Turning 45°, this piece pushes a switch's contact carrier 4.5 mm rearward, and pulls it back. Sizes in mm from the shaft axis; depths from the door's outer face.

- Carrier: on the left and right, two round pins of 5 diameter, 11.3 apart along the shaft, from radius 12.6 outward; the rear pin's centre is at depth 19.3 at off.
- Travel: at rest up to 18°; 3.5 of gap closed at 32°; the last 1 done at 43°; then at rest.
- Force: up to 8 N across the gap, then 40 to 52 N, which must not turn it back.
- Thrust pads: left and right at depth 9.3, radius 10.3 to 12.2; a wall behind at 21.5.
- Driver: a hub of radius 7 to depth 15, with two lugs 4.2 wide to radius 9.7. Seen from the front, they stand at off 46.5° clockwise from left and right, and turn clockwise toward on. They need 23° of free swing.
- Index plungers work above and below the axis, behind depth 15.2.
- Detent: works between the tracks, in front of depth 12.6.
- Carrier's arms: left and right, 16.1 from the axis.
- Stops: ribs on the front housing, to depth 12.6, catch the tracks' ends 1.5° past off and past on.
- Against a welded contact: 4.5 N m, about 230 N of pull.
- 200,000 a year; greased.

Two helical tracks, a hub bore and lug slots in one stiff piece mean moulding, here in PA6-GF30. The tracks overlap nothing along the axis, so the mould needs no slides, only a parting that steps along their rims.

Each track is a lip from radius 12.3 to 15.8 that runs between the carrier's pins with 0.3 mm of play. Along the axis it is 6 mm thick on the flats, but only about 4 mm on the steep part, where the round pins need more room. Its rear face closes the contacts and its front face pulls them open. It climbs 3.5 mm in 14°, about 45° of slope, while the force is small, and then 1 mm in 11°, about 20°, under the heavier springs. Flat ends keep 52 N from turning it.

The lips stand on segments of a drum 2 mm thick. These bear on the pads right beside the pins, so the thrust hardly bends the disc. They leave the space above and below free for the plungers.

The disc is 2.2 mm thick. Slots give the lugs their 23°, and two wings out to radius 15.8 carry the torque round them.

CAD program (CadQuery, mm):

```python
"""Cam."""

import cadquery as cq
from math import cos, degrees, radians, sin

THROW = 90
PLAY = 22  # free play of the stem in the rotor, through which the detent throws it ahead of the hand
LAG = 23  # lost motion between rotor and cam: the contacts make and break only within that throw
CREST = 43.5  # the detent's crest lies nearer to on, so that a welded contact stops the handle well short of a padlock
SWING = THROW - PLAY
CAM_SWING = SWING - LAG
SEAM = 12.6
HUB_R = 7
LUG_W = 4.2
LUG_R = 9.7
ROTOR_OFF = 90 - CREST  # the angle of the driver's lugs at off
DRUM_R, DRUM_WALL, DRUM_FRONT, DISC_FACE, DISC_END = 12.3, 2, 9.3, 12.8, 15
WING_FROM, WING_TO = 29, 120  # degrees between which no pin of the carrier passes the disc
TRACK_R, TRACK_T, TRACK_OFF = 15.8, 6, 16.8
RISE_FROM = 18
TOUCH_AT = 32
RISE_TO = 43
EASE = 2.5
RUN_OUT = 4
GAP, WIPE = 3.5, 1
STROKE = GAP + WIPE
DRUM_BACK = TRACK_OFF + STROKE
PIN_D = 5


def polar(r, angle):
    return r * cos(radians(angle)), r * sin(radians(angle))


def wedge(r, start, end):
    return [(0, 0), polar(r, start), polar(r, end), (0, 0)]


def lug_ways(start, swing):
    """A bearing for the rotor's hub, with two slots in which its lugs swing from that angle on."""
    ways = cq.Sketch()
    for angle in (start, start + swing):
        ways = ways.rect(4 * LUG_R, LUG_W, angle=angle)
    for turn in (0, 180):
        ways = ways.polygon(wedge(2 * LUG_R, start + turn, start + swing + turn))
    return ways.circle(LUG_R + 0.2, mode="i").circle(HUB_R + 0.12).clean()


def rise(turned):
    """The carrier's travel at this angle of the cam: steep across the gap, gentle through the wipe, with eased corners."""
    def past(corner):
        return max(turned - corner, min(max(turned - corner + EASE, 0), 2 * EASE) ** 2 / (4 * EASE))

    return GAP * (past(RISE_FROM) - past(TOUCH_AT)) / (TOUCH_AT - RISE_FROM) + WIPE * (past(TOUCH_AT) - past(RISE_TO)) / (RISE_TO - TOUCH_AT)


def track(section, steps=24):
    """One track. section(front, rear) gives its points (r, z) from the depths of the lip's faces, each a function of r."""
    pin, wires = [polar(PIN_D / 2, a) for a in range(30, 151, 3)], []
    for k in range(steps + 1):
        turned = k * (CAM_SWING + 2 * RUN_OUT) / steps - RUN_OUT
        points = section(lambda r: TRACK_OFF - TRACK_T - PIN_D / 2 + max(rise(turned + degrees(s / r)) + z for s, z in pin),  # the faces that round pins sweep
                         lambda r: TRACK_OFF + PIN_D / 2 + min(rise(turned + degrees(s / r)) - z for s, z in pin))
        wires.append(cq.Wire.makePolygon([cq.Vector(*polar(r, -turned), z) for r, z in points], close=True))
    return cq.Workplane(obj=cq.Solid.makeLoft(wires))


inside = DRUM_R - DRUM_WALL

# two wings carry the hand's torque round the slots
disc = (
    cq.Sketch()
    .circle(DRUM_R - 0.2)
    .polygon(wedge(2 * TRACK_R, WING_FROM, WING_TO))
    .polygon(wedge(2 * TRACK_R, WING_FROM + 180, WING_TO + 180))
    .circle(TRACK_R, mode="i")
    .clean()
)
cam = cq.Workplane(origin=(0, 0, DISC_FACE)).placeSketch(disc).extrude(DISC_END - DISC_FACE)

# the lip's rear face closes the contacts, its front face tears them open; the drum bears on pad or partition
lip = track(lambda front, rear: [(inside + 0.1, DRUM_FRONT), (DRUM_R - 0.1, DRUM_FRONT), (DRUM_R, front(DRUM_R)), (TRACK_R, front(TRACK_R)),
                                 (TRACK_R, rear(TRACK_R)), (DRUM_R, rear(DRUM_R)), (DRUM_R - 0.1, DRUM_BACK), (inside + 0.1, DRUM_BACK), (inside, SEAM + 1)])
cam = cam.union(lip).union(lip.rotate((0, 0, 0), (0, 0, 1), 180))

ways = cq.Workplane(origin=(0, 0, DISC_FACE)).placeSketch(lug_ways(ROTOR_OFF, LAG)).extrude(DISC_END - DISC_FACE)
cam = cam.cut(ways)

result = cam
```
